This cover closes one end of a robot's long side, over a drive unit. It also carries an emergency stop button and two distance sensors. Position y runs from the robot's middle toward this end, x outward from the centreline, heights from the floor.

- It runs from the next cover, which ends at y = 849, to y = 1,558.
- It rests on a rail (top 314, M5 threads at x = 365) and a ledge (top 175, threads at x = 738), both at y = 870, 1,200 and 1,510. Ribs have threads at x = 568, y = 870 and 1,510.
- The frame's end plate stands inside it, with corners at x = 712, height 259, and x = 648, height 313.
- The rail drains the seam at x = 340.
- Stop button: 22.3 mm hole. Sensors: two 14.4 mm holes each, 34 apart. One sensor looks sideways at y = 1,190, the other up at x = 537, y = 1,420.
- The button stands out 39 mm and must stay behind the bumper at x = 785.
- Top no higher than 320, screw heads included.
- The robot carries cars on a pallet above this cover; in winter they drip salty water.
- 120 a year.

The cover must follow the end plate's cut corner and rest on both rail and ledge. That makes four flats: deck, slope, wall and foot. One piece of 2 mm DC01 gives them with three folds, made from the foot inward, and leaves no seam between them. At 120 a year the laser cuts all openings in the flat sheet, with no press tool.

The wall stands at x = 715, so the button ends at 754, well behind the bumper. The button sits at y = 950, height 220. The deck's top is at 316; a button-head M5 screw ends just under 319.

The eight screw holes are 6 mm wide, which gives M5 screws 1 mm of play for a welded frame's tolerances. The cover is 707 long and leaves a 2 mm seam to its neighbour. It is powder coated against the salt.

The model, in FreeCAD:

```python
"""Button cover. Here y counts the other way: the brief's y = 950 is y = -950."""

import math
import FreeCAD as App
import Part
from FreeCAD import Vector

LEDGE_Z = 175
SKIN, SKIN_R = 2, 2
DECK_Z, DECK_X, WALL_X, FOOT_X, COVER_Y = 316, 650, 715, 758, 1558
SLOPE = 40
SHOULDER_Z = DECK_Z - (WALL_X - DECK_X) * math.tan(math.radians(SLOPE))
SEAM_X, SEAM_Y, SEAM = 340, 850, 2
SEAM_SCREW, RIB_SCREW_X, FOOT_SCREW_X = 25, 568, 738  # screws stand SEAM_SCREW to each side of a long seam
END_SCREWS = (870, 1200, 1510)
WALL_FITTING_Z = 220
WALL_TWINS, WALL_STOP_Y = (-1190,), -950
DECK_TWIN = (537, -1420)  # looks up at the pallet
TWIN_PITCH = 34
TWIN_D = 14
STOP_HOLE = 22.3
PANEL_PLAY = 0.4  # of a cut-out on what snaps into it
CLEAR = {3: 3.4, 4: 4.5, 5: 5.5, 6: 6.6, 8: 9, 10: 11, 12: 13.5, 16: 17.5}
BOTH = (-1, 1)

RAIL_SCREWS = [(SEAM_X + SEAM_SCREW, -y) for y in END_SCREWS]
RIB_SCREWS = [(RIB_SCREW_X, -y) for y in (END_SCREWS[0], END_SCREWS[2])]
FOOT_SCREWS = [(FOOT_SCREW_X, -y) for y in END_SCREWS]


def holes(points, normal, d, depth):
    """Holes that go from the points against the normal."""
    return [Part.makeCylinder(d / 2, depth, p, normal * -1) for p in points]


def strip(corners, t, r):
    """Section of a folded sheet: one face follows the corners, the metal lies to their left, and r is the inner radius."""
    front = [Vector(x, 0, z) for x, z in corners]
    ways = [(b - a).normalize() for a, b in zip(front, front[1:])]
    lefts = [Vector(-w.z, 0, w.x) for w in ways]
    back = [p + (m + n) * (t / (1 + m.dot(n))) for p, m, n in zip(front, [lefts[0]] + lefts, lefts + [lefts[-1]])]
    front_r = [r + t if a.x * b.z - a.z * b.x > 0 else r for a, b in zip(ways, ways[1:])]
    back_r = [2 * r + t - radius for radius in front_r]
    points = front + back[::-1]
    radii = [0] + front_r + [0, 0] + back_r[::-1] + [0]

    edges = []
    here = points[0]
    count = len(points)
    for i in range(1, count + 1):
        p, radius = points[i % count], radii[i % count]
        if radius == 0:
            edges.append(Part.LineSegment(here, p).toShape())
            here = p
            continue
        a = (p - points[i - 1]).normalize()
        b = (points[(i + 1) % count] - p).normalize()
        half = a.getAngle(b) / 2
        start = p - a * (radius * math.tan(half))
        middle = p + (b - a).normalize() * (radius / math.cos(half) - radius)
        end = p + b * (radius * math.tan(half))
        edges.append(Part.LineSegment(here, start).toShape())
        edges.append(Part.Arc(start, middle, end).toShape())
        here = end
    return Part.Face(Part.Wire(edges))


y0 = -COVER_Y
y1 = -SEAM_Y - SEAM / 2
up, out = Vector(0, 0, 1), Vector(1, 0, 0)

section = strip([(FOOT_X, LEDGE_Z + SKIN), (WALL_X, LEDGE_Z + SKIN), (WALL_X, SHOULDER_Z), (DECK_X, DECK_Z), (SEAM_X + SEAM / 2, DECK_Z)], SKIN, SKIN_R)
cover = section.translated(Vector(0, y0, 0)).extrude(Vector(0, y1 - y0, 0))

cutouts = holes([Vector(x, y, DECK_Z) for x, y in RAIL_SCREWS + RIB_SCREWS], up, CLEAR[5] + 0.5, SKIN)
cutouts += holes([Vector(x, y, LEDGE_Z + SKIN) for x, y in FOOT_SCREWS], up, CLEAR[5] + 0.5, SKIN)
cutouts += holes([Vector(WALL_X, y + s * TWIN_PITCH / 2, WALL_FITTING_Z) for y in WALL_TWINS for s in BOTH], out, TWIN_D + PANEL_PLAY, SKIN)
cutouts += holes([Vector(WALL_X, WALL_STOP_Y, WALL_FITTING_Z)], out, STOP_HOLE, SKIN)
cutouts += holes([Vector(DECK_TWIN[0] + s * TWIN_PITCH / 2, DECK_TWIN[1], DECK_Z) for s in BOTH], up, TWIN_D + PANEL_PLAY, SKIN)

result = cover.cut(cutouts)
Part.show(result)
```
